This is the lower half of a motor's 220 V terminal box, IP54 when closed. Heights run from the motor's pad; positions are from the middle of the box, with x along the motor. The lid's rim is 67 × 49 mm, at height 14, with M3 screws on 57 × 38 mm. Sponge gaskets 1.5 mm thick, under the floor and under the lid, must be squeezed to 1.0 mm.

The pad is flat over a width of 44 mm, from x = −17.5 to 30.5. It has M4 threads at (23, 12) and (−10.5, −15), and a 10 mm lead hole at (22.5, 0) with raw metal edges, through a wall 4.0 to 4.3 mm thick. An earth pillar, 8.1 mm over its corners, rises at (−10, 12). A circuit board, 28 × 43 mm and centred at x = 9, lies with its underside at 11, on screws at (8.8, ±17.5). The lid is opened in service. The yearly number is 6,000.

Mains terminals call for an insulating, flame-retardant box, so it is moulded in V0 polycarbonate with walls and floor of 2.2 mm.

Both gaskets are squeezed to solid stops. Below, four feet 1 mm high stand on the pad, and two of them surround the M4 screws to take their clamping force. Above, the rim ends at 13 mm and four ribs rise to 14, where the lid lands.

A collar reaches 4.6 mm into the lead hole. It is 9.8 mm outside, so it locates the base, and its 7 mm bore keeps the leads off the metal edge. A 9 mm window lets the earth pillar pass without touching the plastic.

The corner columns have 4 mm holes for heat-set M3 inserts, since the lid will be opened again. The board is fixed once, so its two 6 mm posts take self-tapping screws; small ledges support it near its corners.

The model, in build123d:

```python
"""Terminal base."""

import math
from functools import cache
from build123d import *

DRAFT, CORE_DRAFT = 0.5, 2  # degrees, for long walls and for short features
CLEAR = {3: 3.4, 4: 4.5, 6: 6.6}
LEAD_HOLE_D, LEAD_HOLE_AT = 10, 15
BOX_L = 67
BOX_W = 49
BOX_SETBACK = 4
BOX_SPLIT = 14
BOX_WALL = 2.2
BOX_R = 1.5
BOX_X = -BOX_SETBACK - BOX_L / 2
LID_SCREWS = (57, 38)
GASKET_GAP = 1
STOP_AT, STOP_L, STOP_W = (29, 9), 2, 1.5  # the lid lands on four ribs
FOOT_D, SCREW_FOOT_D, FEET = 3, 7.5, ((-15, 19.5), (29, -19.5))  # the base stands on the pad on four feet
COLUMN_D, COLLAR_BORE, COLLAR_L, LID_INSERT = 7.6, 7, 4.6, (4, 5)
COLLAR_AT = (-LEAD_HOLE_AT - BOX_X, 0)
BASE_SCREWS, EARTH_AT, EARTH_WINDOW = ((23, 12), (-10.5, -15)), (-10, 12), 8.8
BOARD_L = 28
BOARD_X = 9
BOARD_Z = 11
BOARD_SCREWS = ((8.8, 17.5), (8.8, -17.5))
POST_D = 6
POST_HOLE = 2.4
FLOOR_Z = GASKET_GAP + BOX_WALL
CORNERS = [(1, 1), (-1, 1), (-1, -1), (1, -1)]
LID_HOLES = [(i * LID_SCREWS[0] / 2, j * LID_SCREWS[1] / 2) for i, j in CORNERS]
LID_STOPS = [(i * STOP_AT[0], j * STOP_AT[1]) for i, j in CORNERS]


def chamfered(outline):
    """A turned outline as (radius, place) points, with its chamfers cut."""
    corners = [Vector(corner[0] / 2, corner[1]) for corner in outline]
    points = []
    for k, corner in enumerate(corners):
        if len(outline[k]) == 3:
            points += [corner + (corners[n % len(corners)] - corner).normalized() * outline[k][2] for n in (k - 1, k + 1)]
        else:
            points.append(corner)
    return [(point.X, point.Y) for point in points]


def half_section(outline, plane=Plane.XY):
    """The sketch to revolve about that plane's normal."""
    with BuildSketch(Plane(plane.origin, plane.x_dir, -plane.y_dir)) as sketch:
        Polygon(*chamfered(outline), align=None)
    return sketch.sketch


def inside(outline, plane=Plane.XY):
    """The sketch between an outline and its axis: a shaft, or what a boring tool takes."""
    return half_section([(0, outline[0][1]), *outline, (0, outline[-1][1])], plane)


@cache
def round_cut(*outline):
    """A round tool along z, to be placed at each hole."""
    with BuildPart() as tool:
        revolve(inside(outline), Axis.Z)
    return tool.part


def box_room(inset, reach):
    """The plan inside the walls, with its corners filled to reach round the lid screws."""
    with BuildSketch() as sketch:
        Rectangle(BOX_L - 2 * inset, BOX_W - 2 * inset)
        with Locations([(x + math.copysign(BOX_W / 4 - reach, x), y + math.copysign(BOX_W / 4 - reach, y)) for x, y in LID_HOLES]):
            RectangleRounded(BOX_W / 2, BOX_W / 2, reach, mode=Mode.SUBTRACT)
    return sketch.sketch


def stop_ribs():
    """The plan of the ribs that run from the lid's stops into the end walls."""
    with BuildSketch() as sketch:
        with Locations([(x + math.copysign(STOP_L / 2, x), y) for x, y in LID_STOPS]):
            Rectangle(2 * STOP_L, STOP_W)
    return sketch.sketch


top = BOX_SPLIT - GASKET_GAP
with BuildPart() as base:
    with BuildSketch(Plane.XY.offset(top)):
        RectangleRounded(BOX_L, BOX_W, BOX_R)
    extrude(amount=GASKET_GAP - top, taper=2 * DRAFT)
    with BuildSketch(Plane.XY.offset(top)):
        add(box_room(BOX_WALL, COLUMN_D / 2))
    extrude(amount=FLOOR_Z - top, taper=2 * DRAFT, mode=Mode.SUBTRACT)
    extrude(Pos(Z=top) * stop_ribs(), FLOOR_Z - top, taper=-DRAFT)
    with BuildSketch(Plane.XY.offset(top)), Locations(LID_STOPS):
        Rectangle(STOP_L, STOP_W)
    extrude(amount=GASKET_GAP, taper=CORE_DRAFT)
    with BuildSketch(Plane.XY.offset(GASKET_GAP)):
        with Locations(BASE_SCREWS):
            Circle(SCREW_FOOT_D / 2)
        with Locations(FEET):
            Circle(FOOT_D / 2)
    extrude(amount=-GASKET_GAP, taper=CORE_DRAFT)
    # posts and ledges under the board
    with BuildSketch(Plane.XY.offset(FLOOR_Z)):
        with Locations(BOARD_SCREWS):
            Circle(POST_D / 2)
        with Locations([(BOARD_X + i * (BOARD_L / 2 - 3) - 3 * (i > 0), j * (BOX_W / 2 - 3.5)) for i, j in CORNERS]):
            Rectangle(1.4, 4)
    extrude(amount=BOARD_Z - FLOOR_Z, taper=2 * DRAFT)
    # the collar guards the leads and locates the base in the housing
    with BuildSketch(Plane.XY.offset(GASKET_GAP)), Locations(COLLAR_AT):
        Circle(LEAD_HOLE_D / 2 - 0.1)
    extrude(amount=-GASKET_GAP - COLLAR_L, taper=CORE_DRAFT)
    with BuildSketch(Plane.XY.offset(-COLLAR_L)):
        with Locations(COLLAR_AT):
            Circle(COLLAR_BORE / 2)
        with Locations(EARTH_AT):
            Circle(EARTH_WINDOW / 2)
        with Locations(BASE_SCREWS):
            Circle(CLEAR[4] / 2)
    extrude(amount=FLOOR_Z + COLLAR_L, taper=-2 * DRAFT, mode=Mode.SUBTRACT)
    with Locations(LID_HOLES):
        add(round_cut((LID_INSERT[0] + 0.06, top), (LID_INSERT[0] - 0.06, top - LID_INSERT[1]), (CLEAR[3], top - LID_INSERT[1]), (CLEAR[3] - 0.2, FLOOR_Z)), mode=Mode.SUBTRACT)
    with Locations((0, 0, BOARD_Z)), Locations(BOARD_SCREWS):
        Hole(POST_HOLE / 2, BOARD_Z - FLOOR_Z)

result = base.part
```
